- At a palletizing robot's elbow, passes a levelling moment of 600 N m from one rod to another. It keeps its angle while the arm moves.
- Datum: hub axis, 0° forward; z = 0 at the hub's left face, with the arm's side at z −5.
- Hub: bearing 70 x 125 x 39.7 mm from z 5, closed by a cap with six M8 on 152 mm.
- Rear pin: 520 mm out at 151°. Its rod's eye begins at z 63; pull or push 6.1 kN.
- Front pin: 300 mm out at 38°. Its rod's eye fills z 1 to 48; 5.3 kN.
- Both pins have 40 mm shanks, 48 long, clamped from behind by a disc. Rod and boss stay 3 mm apart.
- A conduit clamp stands 135 mm above the hub at z 80, M6 at 52 mm.
- It rides at the arm's end, where weight is costly. 300 a year.

Low weight at the elbow points to aluminium, and three bosses at different depths point to a casting. A356 is sand-cast, then milled and bored.

The two rods lie in different planes. The rear boss, 52 mm thick, faces outward at z 60. The front rod runs close to the arm, so the front boss steps out over its eye and faces inward at z 51. Each boss is 4 mm longer than the pin's shank, so the clamping disc bears on the boss and not on the pin.

The body is 44 mm thick. A pocket from the arm's side leaves a 26 mm web inside a full-depth rim, and a 16 mm rib runs through it from near the hub toward the rear pin. The hub is 60 mm wide: a 5 mm lip, the bearing, and room for the cap's spigot, which holds the outer ring.

CAD program (FreeCAD, mm):

```python
"""Bell crank. The hub's left face lies at z = 220 here, so every z is 220 more than in the brief."""

import math
import FreeCAD as App
import Part
from FreeCAD import Vector

REAR_ARM = 520
REAR_ANGLE = 151
FRONT_ARM = 300
FRONT_ANGLE = 38
BOSS_W = 52
EYE_LIP = 5
CRANK_LEFT, CRANK_RIGHT, CRANK_FRONT = 220, 280, 271
POST_LEFT = 232
POST_RIGHT = 276
STOCK = 3
DRAFT = 1.5
ROD_PIN = 35
HUB_D, HUB_B, HUB_EYE = 125, 39.7, 180
HUB_PCD, HUB_N, HUB_M = 152, 6, 8
RING_GRIP = 0.015
CLAMP_LENGTH, CLAMP_HALF, CLAMP_PITCH, CLAMP_SCREW = 70, 29, 52, 70
PITCH = {6: 1, 8: 1.25}
FLIP = App.Placement(Vector(0, 0, 0), App.Rotation(Vector(1, 0, 0), 180))
LEAN = math.tan(math.radians(DRAFT))


def polar(r, angle, about=(0, 0)):
    return about[0] + r * math.cos(math.radians(angle)), about[1] + r * math.sin(math.radians(angle))


def circle_of(pcd, count):
    return [polar(pcd / 2, 180 / count + 360 * k / count) for k in range(count)]


def up(z, at=(0, 0)):
    return App.Placement(Vector(at[0], at[1], z), App.Rotation())


def down(z, at=(0, 0)):
    return up(z, at) * FLIP


def turn(a, b):
    """The angle at which a belt leaves circle a and meets circle b."""
    (x0, y0, r0), (x1, y1, r1) = a, b
    ratio = round((r0 - r1) / math.hypot(x1 - x0, y1 - y0), 12)
    return math.degrees(math.atan2(y1 - y0, x1 - x0) - math.acos(ratio))


def belt(circles, z, inset=0):
    """A belt laid anticlockwise round circles (x, y, r); one of negative radius presses it in from outside."""
    circles = [(x, y, r - inset) for x, y, r in circles]
    turns = [turn(a, b) for a, b in zip(circles, circles[1:] + circles[:1])]
    edges = []
    for k, (x, y, r) in enumerate(circles):
        a, b, after = turns[k - 1], turns[k], circles[(k + 1) % len(circles)]
        middle = a + ((b - a) % 360) / 2 if r > 0 else a - ((a - b) % 360) / 2
        edges.append(Part.Arc(*[Vector(*polar(r, t, (x, y)), z) for t in (a, middle, b)]).toShape())
        start, end = Vector(*polar(r, b, (x, y)), z), Vector(*polar(after[2], b, after), z)
        if (end - start).Length > 1e-6:
            edges.append(Part.LineSegment(start, end).toShape())
    return Part.Wire(edges)


def oblong(w, h, r):
    return [(i * (w / 2 - r), j * (h / 2 - r), r) for i, j in ((-1, -1), (1, -1), (1, 1), (-1, 1))]


def spun(profile, at=App.Placement()):
    """A solid of revolution about z from corners (r, z) or (r, z, radius)."""
    points = [Vector(c[0], 0, c[1]) for c in profile]
    ends = []
    for k, corner in enumerate(profile):
        p = points[k]
        if len(corner) < 3:
            ends.append([p])
            continue
        a = (points[k - 1] - p).normalize()
        b = (points[(k + 1) % len(points)] - p).normalize()
        half = a.getAngle(b) / 2
        reach = corner[2] / math.tan(half)
        middle = p + (a + b).normalize() * (corner[2] / math.sin(half) - corner[2])
        ends.append([p + a * reach, middle, p + b * reach])
    edges = []
    for k, end in enumerate(ends):
        edges.append(Part.LineSegment(ends[k - 1][-1], end[0]).toShape())
        if len(end) == 3:
            edges.append(Part.Arc(*end).toShape())
    solid = Part.Face(Part.Wire(edges)).revolve(Vector(0, 0, 0), Vector(0, 0, 1), 360)
    return solid.transformed(at.toMatrix())


def slab(circles, z, mid, edge=0):
    """A cast plate: the outline lies on the parting at mid, and leans in toward z, where its edges are rounded."""
    plate = Part.makeLoft([belt(circles, mid), belt(circles, z, abs(z - mid) * LEAN)], True, True)
    if edge:
        plate = plate.makeFillet(edge, [e for e in plate.Edges if abs(e.CenterOfMass.z - z) < 0.2])
    return plate


def drum(r, z0, z1, mid, edge, at=(0, 0)):
    """A cast hub, widest on the parting."""
    return spun([(0, z0), (r - (mid - z0) * LEAN, z0, edge[0]), (r, mid), (r - (z1 - mid) * LEAN, z1, edge[1]), (0, z1)], up(0, at))


def blend(before, shape, radius):
    """Adds a body to a casting, with a fillet in the corner where they meet."""
    joined = before.fuse(shape).removeSplitter()
    corner = []
    for e in joined.Edges:
        middle = Part.Vertex(e.valueAt((e.FirstParameter + e.LastParameter) / 2))
        if all(s.distToShape(middle)[0] < 0.01 for s in (before, shape)):
            corner.append(e)
    return joined.makeFillet(radius, corner)


def seat(at, d, depth, lead=0):
    """The cutter for a bore or spot face; lead: its chamfer."""
    mouth = [(d / 2, -lead), (d / 2 + lead, 0)] if lead else [(d / 2, 0)]
    return spun([(0, -depth), (d / 2, -depth), *mouth, (0, 0)], at)


def tapped(at, spots, m, engaged):
    """The cutters for blind tapped holes."""
    pitch = PITCH[m]
    thread = math.ceil(engaged + 1.5 * pitch)
    depth = math.ceil(thread + 3 * pitch)
    r = round(m - pitch, 1) / 2
    tip = r / math.tan(math.radians(140 / 2))
    profile = [(0, -depth - tip), (r, -depth), (r, -thread), (m / 2, -thread), (m / 2, 0), (0, 0)]
    return [spun(profile, at * up(0, spot)) for spot in spots]


REAR_PIN, FRONT_PIN = polar(REAR_ARM, REAR_ANGLE), polar(FRONT_ARM, FRONT_ANGLE)
EYE_WIDTH = EYE_LIP + round(HUB_B) + 15
CRANK_CLAMP = App.Placement(Vector(0, 135, 300), App.Rotation(Vector(0, 0, 1), 90))


def eye_seat(at):
    """From the cap's side; at lies on the eye's other face."""
    top = at * up(EYE_WIDTH)
    return [
        seat(top * up(STOCK), HUB_EYE + 4, STOCK),  # eye face
        seat(top, HUB_D - RING_GRIP, EYE_WIDTH - EYE_LIP, 1),  # bearing seat M7
        *tapped(top, circle_of(HUB_PCD, HUB_N), HUB_M, 15),  # cap screws
    ]


def eye_back(at):
    return [
        seat(at * down(-STOCK), HUB_EYE + 4, STOCK),  # eye face
        seat(at * FLIP, HUB_D - 10, EYE_LIP + 1),  # lip bore
    ]


def pin_seat(at, face_d, depth):
    return [
        seat(at * up(STOCK), face_d, STOCK),  # boss face
        seat(at, ROD_PIN + 5, depth, 1),  # pin bore H7
    ]


def clamp_seat(at):
    spots = [(0, -CLAMP_PITCH / 2), (0, CLAMP_PITCH / 2)]
    return [
        seat(at * up(STOCK), CLAMP_LENGTH + 14, STOCK),  # clamp pad
        *tapped(at, spots, 6, CLAMP_SCREW - 2 * CLAMP_HALF),  # clamp screws
    ]


CRANK_MID, CRANK_PARTING, CRANK_EAR = (CRANK_LEFT + CRANK_RIGHT) / 2, CRANK_FRONT + 1, CRANK_FRONT + BOSS_W
EAR_ANGLE = 195  # the front arm steps out over the front rod's eye from this side
CRANK_OUTER = [
    *eye_seat(up(CRANK_LEFT)),
    *pin_seat(up(CRANK_RIGHT, REAR_PIN), 104, BOSS_W + 1),
    seat(up(CRANK_EAR + STOCK, FRONT_PIN), 104, STOCK),  # boss face
    *clamp_seat(CRANK_CLAMP),
]
CRANK_INNER = [
    *eye_back(up(CRANK_LEFT)),
    seat(down(CRANK_RIGHT - BOSS_W - STOCK, REAR_PIN), 104, STOCK),  # boss face
    *pin_seat(down(CRANK_FRONT, FRONT_PIN), 104, BOSS_W + 1),
]
CRANK_PLAN = [(0, 0, 84), (*polar(105, EAR_ANGLE, FRONT_PIN), 46), (-20, 520, -335), (*REAR_PIN, 42)]


def crossing(a, b, about, r, way):
    """Where the belt's run from circle a to circle b enters (way -1) or leaves (way 1) the circle r about a point."""
    t = turn(a, b)
    x, y = polar(a[2], t, a)
    away = (x - about[0]) * math.cos(math.radians(t)) + (y - about[1]) * math.sin(math.radians(t))
    return polar(r, t + way * math.degrees(math.acos(away / r)), about)


def pocket_plan():
    """The plan drawn in by 40, kept clear of the three pivots, then let out by 18 with round corners."""
    hub, ear, hollow, rear = [(x, y, r - 40) for x, y, r in CRANK_PLAN]
    grow = 18
    return [
        (*crossing(hub, ear, (0, 0), 118, 1), grow),
        (*crossing(hub, ear, FRONT_PIN, 170, -1), grow),
        (*FRONT_PIN, grow - 170),
        (*crossing(ear, hollow, FRONT_PIN, 170, 1), grow),
        (hollow[0], hollow[1], hollow[2] + grow),
        (*crossing(hollow, rear, REAR_PIN, 82, -1), grow),
        (*REAR_PIN, grow - 82),
        (*crossing(rear, hub, REAR_PIN, 82, 1), grow),
        (*crossing(rear, hub, (0, 0), 118, -1), grow),
        (0, 0, grow - 118),
    ]


def crank_outside():
    crank = slab(CRANK_PLAN, POST_LEFT, CRANK_PARTING, 12).fuse(slab(CRANK_PLAN, POST_RIGHT, CRANK_PARTING, 3)).removeSplitter()
    crank = blend(crank, drum(HUB_EYE / 2, CRANK_LEFT - STOCK, CRANK_RIGHT + STOCK, CRANK_PARTING, (3, 2)), 4)
    crank = blend(crank, drum(50, CRANK_RIGHT - BOSS_W - STOCK, CRANK_RIGHT + STOCK, CRANK_PARTING, (5, 2), REAR_PIN), 4)
    crank = crank.cut(spun([(0, CRANK_LEFT), (112, CRANK_LEFT), (63, CRANK_FRONT - 2), (0, CRANK_FRONT - 2)], up(0, FRONT_PIN)))
    step = Part.makeLoft([belt([(*FRONT_PIN, r), (*polar(reach, EAR_ANGLE, FRONT_PIN), r - 3)], z)
                          for z, reach, r in ((CRANK_PARTING, 86, 45), (CRANK_EAR - 3, 20, 43))], True, True)
    crank = crank.fuse(step).removeSplitter()
    crank = crank.fuse(drum(50, CRANK_FRONT - STOCK, CRANK_EAR + STOCK, CRANK_PARTING, (2, 5), FRONT_PIN)).removeSplitter()
    crank = crank.fuse(slab(oblong(36, 76, 10), STOCK, -30).transformed(CRANK_CLAMP.toMatrix())).removeSplitter()
    crank = crank.cut(slab(pocket_plan(), CRANK_MID, POST_LEFT - 1, 8))
    rib = slab([(-40, 70, 8), (*polar(REAR_ARM - 45, REAR_ANGLE), 8)], POST_LEFT + 2, CRANK_MID + 2, 3)
    return crank.fuse(rib).removeSplitter()


crank = crank_outside().cut(CRANK_INNER + CRANK_OUTER).removeSplitter()

result = crank
Part.show(result)
```
